A fan case is lowered by hand onto a tray, up to 2.5 mm off centre. Small tabs under the case's rim must lead it in and then hold it within 0.5 mm. Design that tab.

Take x = 0 at the tray wall's inner face, inward negative, and z = 0 at the rim's flat underside, which is 1 mm stainless 304. The tray wall's top edge is at z = −0.5. A soft gasket, 12 mm wide and squeezed from 8 to 5 mm, touches the rim from x = −7 inwards, or from −6.2 at worst, as it is glued to the filter. The filter frame below it starts at x = −6.2 at worst, from z = −5 down. Along the wall, 36 mm is free.

Once the case is latched the tab carries nothing; before that it only rubs on the wall under a case of less than 7 kg. It is wiped with isopropanol, and people reach past it when they change the filter. Each case has eight, so 16,000 a year.

At 16,000 a year a small progressive die pays, and the part can be a plain bent strip: 304, 1 mm thick like the rim, so the two weld evenly.

The foot lies flat under the rim and is welded at its ends. It reaches 6 mm in from the tab's outer corner and ends 6.1 mm from the tray wall, 0.9 mm short of the gasket when all is centred. With the gasket at its worst and the case 0.5 mm off centre, the foot ends at x = −6.6 and lies 0.4 mm over the gasket's outer edge. The gasket is squeezed by 3 mm and the foot is only 1 mm thick, so the rest of the 12 mm still seals on the rim.

The hanging leg is 15 mm deep and leans inward by 10°. Its crest, at the bend, stands 0.5 mm from the wall and sets the final play. Its tip is 2.3 mm further in, so the tab catches a case up to 2.8 mm off. The leg's inner face stays at least 1.9 mm clear of the filter frame, even with the case 0.5 mm off centre.

A width of 25 mm fits the free length and keeps the tab from twisting as it rubs. The lower corners are rounded to 3 mm and the part is tumbled, since hands pass it.

The part in build123d (millimetres):

```python
"""Spigot tab. Hangs under the case's rim and leads the case into the tray. Its crest is on x = 0, which is x = -0.5 in the brief."""

from math import radians, tan
from build123d import *

SHEET = 1
BEND = 2 * SHEET
SPIGOT_L = 25
SPIGOT_FOOT = 6
SPIGOT_H = 15
SPIGOT_LEAN = 10


def bent(*corners, t=SHEET, inside=None):
    """Section of even thickness whose outside runs anticlockwise through the corners."""
    start, *points = map(Vector, corners)
    with BuildSketch() as section:
        with BuildLine():
            for corner, after in zip(points, points[1:]):
                way_in, way_out = (corner - start).normalized(), (after - corner).normalized()
                setback = ((inside or t) + t) * tan(radians(way_in.get_angle(way_out) / 2))
                flat = Line(start, corner - way_in * setback)
                start = corner + way_out * setback
                TangentArc(flat @ 1, start, tangent=way_in)
            Line(start, points[-1])
            offset(amount=t, side=Side.LEFT)
        make_face()
    return section.sketch


corner = BEND * (tan(radians(45 + SPIGOT_LEAN / 2)) - 1)
with BuildPart() as tab:
    with BuildSketch(Plane.XZ):
        add(bent((corner - SPIGOT_H * tan(radians(SPIGOT_LEAN)), -SPIGOT_H), (corner, 0), (corner - SPIGOT_FOOT, 0)))
    extrude(amount=SPIGOT_L / 2, both=True)
    fillet([e for e in tab.edges() if e.length < BEND and e.center().Z < -SPIGOT_H / 2], 3)

result = tab.part
```
